The rotor of a small outrunner motor turns on this part in two ball bearings of 2 mm bore, from 0 to 2.5 and 6.5 to 9 mm above the mounting face, whose inner rings are 3.1 mm across; the rotor must lift out by hand once its retainer is off. The hub above has a 2.00 H6 bore from 10 to 12.5 mm, the propeller's bore is 1.5 mm and starts there, and below the bearings a 0.3 mm washer and a 0.4 mm clip for a 1.5 mm groove must fit inside a frame 2 mm thick. Thrust pulls upward with 3.2 N at 38,000 rpm; torque reaches the propeller through the hub's screws. Yearly need: 800.

A journal that slides by hand yet runs true at 38,000 rpm has to be hard and exact. The shaft is turned from stainless 420, hardened, then ground.

The journal is 1.995 mm, a slip fit in both inner rings. Above it a collar, 2.8 mm across and 1 mm high, stands on the upper inner ring without touching the outer one. The hub is pressed home on the collar's other side, over a 2.02 mm seat that is 0.008 to 0.020 mm tight, because thrust pulls the hub away from the collar.

The clip's groove is placed to leave 0.08 mm of end play with the washer in. The lower end stops at -1.4 mm, inside the frame's thickness. Above the hub a 1.5 mm nose, 4.1 mm long, centres the propeller and carries no torque.

CAD program (CadQuery, mm):

```python
"""Motor shaft."""

import cadquery as cq

TUBE_TOP = 9
BEARING_BORE = 2
JOURNAL_D = BEARING_BORE - 0.005
SHIM_T = 0.3
HUB_Z = 10
HUB_TOP = 12.5
PROP_SHAFT_D = 1.5
SHAFT_TOP = 16.6
SHAFT_D, SHAFT_PRESS, SHAFT_END, SHAFT_CHAMFER = 2, 0.02, -1.4, 0.15  # H6/s6 in the hub, which thrust pulls away from the collar
COLLAR_D = 2.8  # the hub is pressed home on the shaft's collar, which stands on the upper inner ring
CLIP_T = 0.4
GROOVE_D = 1.5
GROOVE_W = 0.45
END_PLAY = 0.08
GROOVE_Z = -SHIM_T - END_PLAY - CLIP_T

journal, seat, nose, edge = JOURNAL_D / 2, (SHAFT_D + SHAFT_PRESS) / 2, PROP_SHAFT_D / 2, SHAFT_CHAMFER
shaft = (
    cq.Workplane("XZ")
    .polyline([
        (0, SHAFT_END),
        (journal - edge, SHAFT_END),
        (journal, SHAFT_END + edge),
        (journal, GROOVE_Z),
        (GROOVE_D / 2, GROOVE_Z),
        (GROOVE_D / 2, GROOVE_Z + GROOVE_W),
        (journal, GROOVE_Z + GROOVE_W),
        (journal, TUBE_TOP),
        (COLLAR_D / 2, TUBE_TOP),
        (COLLAR_D / 2, HUB_Z),
        (seat, HUB_Z),
        (seat, HUB_TOP - edge),
        (seat - edge, HUB_TOP),
        (nose, HUB_TOP),
        (nose, SHAFT_TOP - edge),
        (nose - edge, SHAFT_TOP),
        (0, SHAFT_TOP),
    ])
    .close()
    .revolve(360, (0, 0, 0), (0, 1, 0))
)

result = shaft
```
